At the front left corner of a dresser, a post joins the end panel to two front rails and backs a glued-on column and its ornaments, which need up to 65 mm of width behind them. Measured from the post's front face, its outer face and the floor, the end panel is 18 mm thick, flush with the outer face, and starts 24 mm back; the drawer opening begins 65 mm in; the rails are 32 mm thick and flush in front, with 8 mm dowels standing out 15 mm towards the post, 16 mm back, at heights of 85, 115, 603 and 633 mm; and a top rail lies across at 788 mm. It may have to carry 450 N when somebody leans on that corner, it lives in a bedroom with dry winters and damp summers, and the factory needs 400 a year.

The post shows beside its column and is glued along its whole height, so it is maple with the grain upright. It is moulded in one section, cut to length and bored.

It is 65 mm wide, to fill the space between the end's outer face and the drawer opening, and 32 mm thick like the rails, so that the joints are flush on both sides. A rebate 18 mm wide and 8 mm deep runs down the outer back edge. The end panel's front edge sits in it, so the plywood's layers are covered and the panel is located while the glue sets.

Four holes of 8.1 mm, 16 mm deep, take the rails' dowels in the inner face. The section left by the rebate is 1,936 mm², so 450 N gives about 0.2 N/mm².

CAD program (CadQuery, mm):

```python
"""Left post. x = 0 is the middle of its width, and its outer face is at x = -32.5; y = 0 is its front face, z = 0 the floor."""

import cadquery as cq

HEIGHT = 838
PANEL_T = 18  # maple-veneered plywood
TOP_T = 25
CASE_H = HEIGHT - TOP_T
COVE_H = 25
FACE_T = 32
POST_W, POST_H = 65, CASE_H - COVE_H
POST_REBATE = 8  # takes the end panel
RAIL_H = 60
SILL_Z, DOOR_OPENING = 130, 458
WAIST_Z = SILL_Z + DOOR_OPENING
RAIL_Z = (SILL_Z - RAIL_H, WAIST_Z)  # undersides of the two front rails
DOWEL_D = 8
DOWEL_L = 30
RAIL_DOWEL_Z = (15, 45)
DOWEL_HOLE = DOWEL_D + 0.1

hand = -1

post = cq.Workplane("XY").box(POST_W, FACE_T, POST_H, centered=(True, False, False))

rebate = (
    cq.Workplane("XY", origin=(hand * (POST_W - PANEL_T) / 2, FACE_T - POST_REBATE, 0))
    .box(PANEL_T, POST_REBATE, POST_H, centered=(True, False, False))
)

post_holes = (
    cq.Workplane("YZ", origin=(-hand * POST_W / 2, 0, 0))
    .pushPoints([(FACE_T / 2, r + z) for r in RAIL_Z for z in RAIL_DOWEL_Z])
    .circle(DOWEL_HOLE / 2)
    .extrude(hand * (DOWEL_L / 2 + 1))
)

result = post.cut(rebate).cut(post_holes)
```
